- Holds the load plate of a 100 kg driverless carrier above its deck; four are used in each vehicle, 160 a year.
- Datum: the deck's top face. The plate's underside lies at 65.7 mm.
- Below: a 4.76 mm deck with a 9 mm hole, lying on an aluminium profile. In the profile's slot sits an M8 slot nut, 6 mm thick, its top 2.2 mm under the deck. The deck must be clamped to the profile here.
- Above: a 14 mm plate, countersunk for an M8 screw from the top, with a flat land 36 mm wide round the hole.
- Worst load: the full 981 N on one post.
- The plate comes off for service, and the post must then stay on the deck. Dry indoor use.

The post has two jobs: to carry 981 N and to clamp the deck. Strength is no issue. A hexagonal 6061-T6 bar of 25.4 mm across flats has about 510 mm² beside its thread, so it sees 2 MPa.

The hexagon is there for the spanner. An M8 stud, set 12 mm into the foot, passes the deck into the slot nut; turning the post draws the nut up and clamps the deck. The foot's thread is 14 mm deep, so the stud doesn't bottom.

The head has its own M8 thread, 20 mm deep, for the plate's screw. The plate can come off while the post stays tight.

The bar is sawn, then faced to 65.74 mm and drilled and tapped on a lathe. Facing sets the length, which matters because four posts must hold one plate level. The flats stay as drawn, and 25.4 mm fits inside the plate's 36 mm land.

The model, in OpenSCAD:

```openscad
// Load post. A steel stud in its foot draws a slot nut up and clamps the deck to the rail.

$fn = 96;

PITCH = 1.25;  // M8
WALL_TOP = 295;
DECK_T = 4.76;
DECK_TOP = WALL_TOP + DECK_T;
PLATE_Z = 365.5;
POST_AF = 25.4;
POST_THREAD = 20;
POST_STUD_IN = 12;

POST_H = PLATE_Z - DECK_TOP;
POST_FOOT_THREAD = POST_STUD_IN + 2;

eps = 0.01;

// Blind tapped hole, down from the origin, drilled three pitches past the thread.
module tapped(size, depth) {
    translate([0, 0, -depth])
        cylinder(d = size, h = depth + eps);
    drilled = depth + 3 * PITCH;
    translate([0, 0, -drilled])
        cylinder(d = size - PITCH, h = drilled);
}

module post() {
    difference() {
        cylinder(r = POST_AF / 2 / cos(30), h = POST_H, $fn = 6);
        rotate([180, 0, 0])
            tapped(8, POST_FOOT_THREAD);
        translate([0, 0, POST_H])
            tapped(8, POST_THREAD);
    }
}

post();
```
